Design the bracket that holds the top of a cabinet door's hinge. It reaches forward from the cabinet's steel frame, whose front face lies 44 mm behind the pivot axis, and it ends 1 mm above the door's top flange. From below it takes two shoulder screws with M5 threads 5 mm long: the pivot, and a stay that ends the door's swing at 90 degrees, 22.6 mm toward the door's free edge and 8.2 mm behind the pivot. The door's cover sheet turns with it, 9 mm from the pivot axis. If a user pushes the open door on with 60 N at its free edge, 494 mm from the pivot, this bracket and a stay in the floor share the moment. Two doors are hinged on the left and two on the right; 600 brackets a year.

A flat lug, laser-cut from 6 mm mild steel and welded by its rear edge, puts both screws in one piece, so their spacing comes from the cutting and not from the welder. It is powder coated with the frame, its threads masked.

The thickness takes the whole 5 mm of thread. Both holes are tapped right through, so the lug can be turned over for a door of the other hand, and one part serves all four.

The cover sheet sets the outline. The front and hinge-side edges lie 8 mm from the pivot axis, and a 7.5 mm radius keeps the corner within 8.2 mm, so the sheet at 9 mm swings past without touching.

Pushed past its stop, the door puts 60 x 494 / 24 / 2 = 618 N on this stay. At the welded edge the moment is 30 x (494 + 44) = 16.1 N·m, which on 40.6 x 6 mm gives 10 MPa.

CAD program (CadQuery, mm):

```python
"""Pivot lug. Carries a door's upper pivot and stay; it is turned over for the other hand."""

from math import cos, radians, sin
import cadquery as cq

TUBE = 40
FRONT_Y = -325
LUG = 6
PIVOT_Y = -389
STAY_R = 24
STAY_FROM = 20


def polar(centre, radius, angle):
    return centre[0] + radius * cos(radians(angle)), centre[1] + radius * sin(radians(angle))


reach, stay = FRONT_Y - TUBE / 2 - PIVOT_Y, polar((0, 0), STAY_R, STAY_FROM)
lug = (
    cq.Workplane("XY", origin=(-8, -8, 0))
    .box(stay[0] + 10 + 8, reach + 8, LUG, centered=(False, False, True))
    .edges("|Z").edges("<Y").fillet(7.5)
    .faces(">Z").workplane(origin=(0, 0, 0))
    .pushPoints([(0, 0), stay]).hole(5)
)

result = lug
```
